A removable handle turns a vise's screw. This piece joins the screw's end to the handle's bar, which must swing over from one side to the other.

- Datum: shoulder at the root of the screw's hexagon; distances run outwards along the screw.
- Hexagon: 18.9 mm across flats, 33 long. The piece slips on by hand and stops at the shoulder.
- A collar, 45 mm across, ends 5 mm behind the shoulder and must not be touched.
- Bar: an eye 27.6 mm thick with a 17 mm end radius and a 10.2 mm hole. It turns about a pin square to the screw's axis, through half a circle.
- Pin: ISO 2338, 10 m6 x 45; it must stay in this piece and not stand out.
- Torque: 85 N m.
- Gets dropped; coolant and oily hands.
- 1,500 a year.

Dropping rules out a brittle iron, so this is a sand casting in ductile iron, painted.

The hexagon is 19.1 mm across flats, 0.2 mm looser than the screw's, and 34 mm deep. It runs right through into the fork, so a broach can pass and chips do not collect at a blind end.

The fork is 28 mm wide, which gives the eye 0.4 mm of play. The pin sits 55 mm out: the eye's 17 mm radius then clears the fork's floor by 4 mm. Each cheek is nearly 10 mm thick at the pin, and 47 mm across both hides the 45 mm pin. The hole is reamed 0.03 mm under size, through both cheeks in one pass, so the pin is tight here and free in the eye.

The cheeks narrow to a round end about the pin. The barrel swells to 52 mm behind the fork, where the cheeks are rooted.

The model, in CadQuery:

```python
"""Handle socket."""

import math

import cadquery as cq

FIT = 0.05  # clearance, added at each flat of the socket's hexagon
HEX_AF = 19
SOCKET_NECK_D, SOCKET_NECK_L, SOCKET_D, SOCKET_END_D = 46, 14, 52, 42
FORK_W = 28
FORK_FLOOR = 34
PIN_AT = 55
PIN_D = 10
PIN_PRESS = 0.03
EYE_R = 17


def socket_casting():
    end = PIN_AT + EYE_R

    # the barrel leaves the neck cone upright and curves in to its end
    barrel_z = SOCKET_NECK_L + 4
    inset, rise = (SOCKET_D - SOCKET_END_D) / 2, end - barrel_z
    barrel_r = (inset**2 + rise**2) / (2 * inset)
    half_angle = math.asin(rise / barrel_r) / 2
    barrel_mid = (
        SOCKET_D / 2 - barrel_r * (1 - math.cos(half_angle)),
        barrel_z + barrel_r * math.sin(half_angle),
    )
    body = (
        cq.Workplane("XZ")
        .lineTo(SOCKET_NECK_D / 2, 0)
        .lineTo(SOCKET_NECK_D / 2, SOCKET_NECK_L)
        .lineTo(SOCKET_D / 2, barrel_z)
        .threePointArc(barrel_mid, (SOCKET_END_D / 2, end))
        .lineTo(0, end)
        .close()
        .revolve(360, (0, 0, 0), (0, 1, 0))
    )

    # the cheeks narrow to a round end about the pin
    side = SOCKET_D / 2 + 2
    shoulder = SOCKET_NECK_L + 6
    drop = PIN_AT - shoulder
    touch = math.acos(EYE_R / math.hypot(side, drop)) - math.atan2(drop, side)
    touch_y = EYE_R * math.cos(touch)
    touch_z = PIN_AT + EYE_R * math.sin(touch)
    cheeks = (
        cq.Workplane("YZ")
        .moveTo(-side, 0)
        .lineTo(side, 0)
        .lineTo(side, shoulder)
        .lineTo(touch_y, touch_z)
        .threePointArc((0, end), (-touch_y, touch_z))
        .lineTo(-side, shoulder)
        .close()
        .extrude(SOCKET_D, both=True)
    )
    return body.intersect(cheeks)


fork_slot = cq.Workplane("XY", origin=(0, 0, FORK_FLOOR)).box(
    FORK_W, 2 * SOCKET_D, 2 * PIN_AT - FORK_FLOOR, centered=(True, True, False)
)
hex_socket = (
    cq.Workplane("XY")
    .polygon(6, HEX_AF + 2 * FIT, circumscribed=True)
    .extrude(FORK_FLOOR)
)
pin_hole = (
    cq.Workplane("YZ", origin=(0, 0, PIN_AT))
    .circle((PIN_D - PIN_PRESS) / 2)
    .extrude(SOCKET_D, both=True)
)

result = socket_casting().cut(fork_slot).cut(hex_socket).cut(pin_hole)
```
